Inside each of a lifting arm's two longer link bosses two roller bearings with 30 mm bores sit 174 mm apart, and this spacer keeps their inner rings apart while the screws in the pin's ends clamp the whole row with up to 25 kN. The boss is bored 45 mm between the bearings, the inner rings are 37 mm across at the face and have 1 mm chamfers in their bores, and a 29.98 mm pin is pushed through from one side after both bearings are in, when nobody can reach the spacer any more. It turns with nothing, stays dry behind sealed bearings, and is needed 80 times a year.

The spacer has two jobs: to carry the clamping force, and to be in line when the pin arrives.

For the first, it is 174 mm long with ends 36 mm across, just inside the bearing rings' 37 mm, so it can't touch the seals. The bore is 30.2 mm. Between the rings' chamfers and the sleeve's own of 0.5 mm, 158 mm2 bear at each end, and 25 kN presses them with 158 MPa. S235 is enough.

For the second, a plain tube would drop to the bottom of the 45 mm boss, 4.5 mm off centre, and the pin would strike its end. A collar in the middle, 44.5 mm across and 30 mm long, holds it within 0.25 mm of the boss's axis. The collar's length keeps it from tipping much, and the chamfered bore guides the pin's nose.

It is turned from thick tube and zinc-plated. The collar's edges have 1 mm chamfers, so it slides into the boss.

CAD program (CadQuery, mm):

```python
"""Head sleeve."""

import cadquery as cq

LEAD_IN, BREAK = 1, 0.5
LINK_BEARING = (30, 62, 25)
HEAD_BOSS_L = 224
RING_D = 36
SLEEVE_BORE = 30.2
SLEEVE_COLLAR = (44.5, 30)


def sleeve_piece(boss_l):
    end, r = boss_l / 2 - LINK_BEARING[2], RING_D / 2
    collar = cq.Workplane("XY").cylinder(SLEEVE_COLLAR[1], SLEEVE_COLLAR[0] / 2).edges("%CIRCLE").chamfer(LEAD_IN)
    return (
        cq.Workplane("XY")
        .cylinder(2 * end, r)
        .union(collar)
        .faces(">Z")
        .workplane(origin=(0, 0, 0))
        .hole(SLEEVE_BORE)
        .faces("<Z or >Z")
        .edges()
        .chamfer(BREAK)
    )


def make_head_sleeve():
    return sleeve_piece(HEAD_BOSS_L)


result = make_head_sleeve()
```
